We're driving an M8 x 1.25 lifting screw straight from a hobby servo, and I need the piece between them. Datum: the centre of the servo horn's top face. The horn is 2.5 mm thick, with two 2.2 mm holes 8.3 mm either side of centre that can be reached from underneath. The screw that holds the horn has a head 5.6 mm in diameter, standing 2.4 mm above the datum; the lifting screw's end may rest on it. The servo stalls at 1.1 N m and runs both ways, and the lifting screw must not unwind. Keep within the horn's 19 mm radius and 55 mm of height. It must come apart for service. One a year.

The joint reverses under 1.1 N m, so it needs real threads. That means metal, and aluminium 6061 is light and easy to turn and tap.

A flange 22 mm across and 3 mm thick lies on the horn. Two M2 screws come up from below into tapped holes 8.3 mm from the centre, so no heads need room beside the body. At stall each sees 1.1 N m / (2 x 8.3 mm) = 66 N.

The body is tapped M8 right through and is 16 mm high. The lifting screw is run down onto the head of the horn's screw, which leaves 13.6 mm of thread engaged. An M3 set screw, 11 mm up, locks it. The body's 14 mm diameter gives a 3 mm wall, just the length of that set screw, so nothing sticks out as it turns.

The model, in FreeCAD:

```python
"""Coupling. Two M2 screws hold it on the lift servo's horn; it takes the M8 rod, which an M3 set screw locks."""

import FreeCAD as App
import Part
from FreeCAD import Vector

HORN_SCREW_R = 8.3
LEAD_IN = 0.4
COUPLING_D, COUPLING_H, COUPLING_RIM_D, COUPLING_RIM_T, SET_SCREW_Z = 14, 16, 22, 3, 11  # to give the set screw its thread
ROD_D = 8
Y = Vector(0, 1, 0)


def turned(profile):
    """Revolves (radius, height) points about Z."""
    points = [Vector(r, 0, z) for r, z in profile]
    face = Part.Face(Part.makePolygon(points + points[:1]))
    return face.revolve(Vector(0, 0, 0), Vector(0, 0, 1), 360)


COUPLING = [(ROD_D / 2, 0), (COUPLING_RIM_D / 2, 0), (COUPLING_RIM_D / 2, COUPLING_RIM_T), (COUPLING_D / 2, COUPLING_RIM_T),
            (COUPLING_D / 2, COUPLING_H - LEAD_IN), (COUPLING_D / 2 - LEAD_IN, COUPLING_H), (ROD_D / 2, COUPLING_H)]

coupling = turned(COUPLING)
holes = [Part.makeCylinder(1, COUPLING_RIM_T + 2, Vector(side * HORN_SCREW_R, 0, -1)) for side in (-1, 1)]
holes.append(Part.makeCylinder(3 / 2, COUPLING_D, Vector(0, 0, SET_SCREW_Z), Y))
coupling = coupling.cut(holes)

result = coupling
Part.show(result)
```
